The rotor of a drone's lift motor hangs on this part. Datum: the lower bearing's underside, z up along the axis.
- Bearings of 12 mm bore sit at z 0 to 8 and 19 to 27. A loose spacer round the shaft fills the gap between their inner rings.
- The rotor cap has a 12.00 mm bore from z 27 to 37, then a recess of 16.2 mm up to the propeller face at z 39.5. It is to be fixed for good.
- The propeller centres on a 10 mm spigot, 3 mm above that face, and lies flat on the cap.
- An M5 screw with a thick washer clamps both bearings from below with about 4 kN; the washer must meet the bearing, never the shaft.
- Thrust pulls the cap up with 150 N. Drive torque passes from cap to propeller directly.
- Spray and damp; 1,500 a year.

Bearing journals want a hard, exact surface and the surroundings are wet, so this is stainless 420, turned, hardened and ground.

The 12 mm journal runs through both bearings. Above it the diameter grows to 12.04 mm for a press fit in the cap, so the shaft slides through the bearings and grips only where it should. Thrust does not rely on that fit: a 16 mm head sits in the cap's recess, and the cap pulls up against it. The head is 1.7 mm thick. The clamping screw loads it far more than the thrust does, and shears it with 4,000 / (π × 12 × 1.7) = 62 MPa, which this steel bears.

The head stops 0.8 mm below the propeller face. This leaves room for a 0.8 mm fillet at the root of the 9.96 mm spigot, and the propeller still lies flat.

The lower end stops 0.6 mm inside the bearing, so the washer clamps the inner rings. The M5 thread has 11 mm of full depth.

The part in CadQuery (millimetres):

```python
"""Shaft; its origin is in its lower end, 0.6 mm above the lower bearing's underside."""

import cadquery as cq

LEAD_IN = 0.3  # chamfer on seats, spigots and shaft ends
BASE_H = 24
ARM_H = BASE_H / 2
SLEEVE_R = 22
TAP_DEPTH, TAP_ROOM = {2.5: 5, 3: 7.5, 4: 9, 5: 11}, 2.5  # full thread in blind holes, and what is drilled past it
BEARING_ID = 12
LOW_BEARING_H = 4
RIM_TOP = 9
RING_H = 24
RING_GAP = 1
SHAFT_PRESS = 0.04
CAP_H = 9.5
BOSS_DROP = 3
SHAFT_SHORT = 0.6
SHAFT_HEAD_D, SHAFT_HEAD_H, SHAFT_FILLET = 16, 2.5, 0.8  # the head lies below the propeller face by the spigot's fillet
CENTRE_D, CENTRE_H = 10, 3  # standard propeller face: 10 mm spigot, four M3 on a 31 mm circle
ARM_Z = SLEEVE_R
BASE_Z = ARM_Z - ARM_H
DECK_Z = BASE_Z + BASE_H
RING_Z = DECK_Z + RIM_TOP + RING_GAP
CAP_Z = RING_Z + RING_H
SHAFT_Z = DECK_Z + LOW_BEARING_H + SHAFT_SHORT
HUB_Z = CAP_Z + CAP_H


def half_section(points):
    """The face that a round piece is revolved from, as (radius, z)."""
    return cq.Workplane("XZ").polyline(points).close()


def shaft_outside():
    """From the clamping washer's end up: journal, press seat for the cap, head, and the propeller's spigot."""
    journal, seat, head, spigot = BEARING_ID / 2, (BEARING_ID + SHAFT_PRESS) / 2, SHAFT_HEAD_D / 2, CENTRE_D / 2 - 0.02
    seat_z, head_z, top = CAP_Z - BOSS_DROP - SHAFT_Z, HUB_Z - SHAFT_HEAD_H - SHAFT_Z, HUB_Z + CENTRE_H - SHAFT_Z
    return [(journal - LEAD_IN, 0), (journal, LEAD_IN), (journal, seat_z), (seat, seat_z), (seat, head_z), (head, head_z), (head, head_z + SHAFT_HEAD_H - SHAFT_FILLET),
            (spigot, head_z + SHAFT_HEAD_H - SHAFT_FILLET), (spigot, top - LEAD_IN), (spigot - LEAD_IN, top)]


outside = shaft_outside()
root_r, root_z = outside[7]  # where the spigot meets the head
spigot_root = cq.selectors.BoxSelector(
    (-root_r - 0.1, -root_r - 0.1, root_z - 0.1), (root_r + 0.1, root_r + 0.1, root_z + 0.1), boundingbox=True
)
shaft = (
    half_section([(0, 0), *outside, (0, outside[-1][1])])
    .revolve(360, (0, 0, 0), (0, 1, 0))
    .edges(spigot_root)
    .fillet(SHAFT_FILLET)
    .cut(cq.Workplane("XY").circle(2.5).extrude(TAP_DEPTH[5] + TAP_ROOM))  # M5
)

result = shaft
```
